The exoskeleton's left battery slides down a rail on the torso's side and comes to rest on this shelf, which also houses the connector it lands on. We need 100 a year.

Datum: the side wall's outer face, at the battery's resting height, on the rail's centre line.

- Battery: 1.6 kg, 78 mm wide, from 7 to 62 mm out. It is set down by hand, many times a week.
- Connector: body 18 mm wide, reaching 38 out, from 4 to 16 below the datum. Its blade plug, 12 (outward) by 16, is centred 30 out and rises 12 above. It must float a few tenths to find the battery's socket, yet not lift out with it.
- Wall: 4 mm thick, with a 12 mm hole for the leads 10 below the datum, and 3.4 mm holes at the same height, 15 and 26 forward.
- A strap clamp begins 24 below.

Indoor use, wiped clean.

The connector has to be trapped yet loose, which means a pocket wider inside than at its mouth. Printed nylon gives that in one piece, with no mould for 100 a year.

The shelf is a block 47 mm deep, 56 wide and 20 high, clear of the strap clamp. Its pocket is open toward the wall: the connector goes in from there, and the wall then shuts it in. The pocket leaves 0.3 mm on each side and 0.4 at the outer end for float. The opening above is 16.6 mm wide against the body's 18, so its lips hold the connector down when the battery is pulled off.

Two 2.3 mm pilot holes, 12 deep, take tapping screws through the wall. With 16 N about 34 mm out, and the shelf bearing on its lower edge 10 mm below the screws, they share 16 × 34 / 10 = 54 N of pull. The front slopes back underneath and ends in a 5 mm radius.

CAD program (CadQuery, mm):

```python
"""Left battery shelf."""

import cadquery as cq

SHELF_H = 20
SHELF_HOLES = (-26, -15)

DOCK_X = 30

shelf = (
    cq.Workplane("XZ", origin=(0, 23, 0))
    .polyline([(0, 0), (47, 0), (41, -SHELF_H), (0, -SHELF_H)])
    .close()
    .extrude(23 + 33)
    .faces("<Z")
    .edges(">X")
    .fillet(5)
)

# the dock floats in it, and so finds the battery's socket
dock = cq.Workplane("XY", origin=(0, 0, -SHELF_H + 4)).box(
    DOCK_X + 8.4, 2 * 9.3, SHELF_H - 4 - 3.7, centered=(False, True, False)
)
opening = cq.Workplane("XY", origin=(0, 0, -4)).box(
    DOCK_X + 6.4, 2 * 8.3, 4, centered=(False, True, False)
)
holes = (
    cq.Workplane("YZ")
    .pushPoints([(y, -SHELF_H / 2) for y in SHELF_HOLES])
    .circle(2.3 / 2)
    .extrude(12)
)

result = shelf.cut(dock).cut(opening).cut(holes)
```
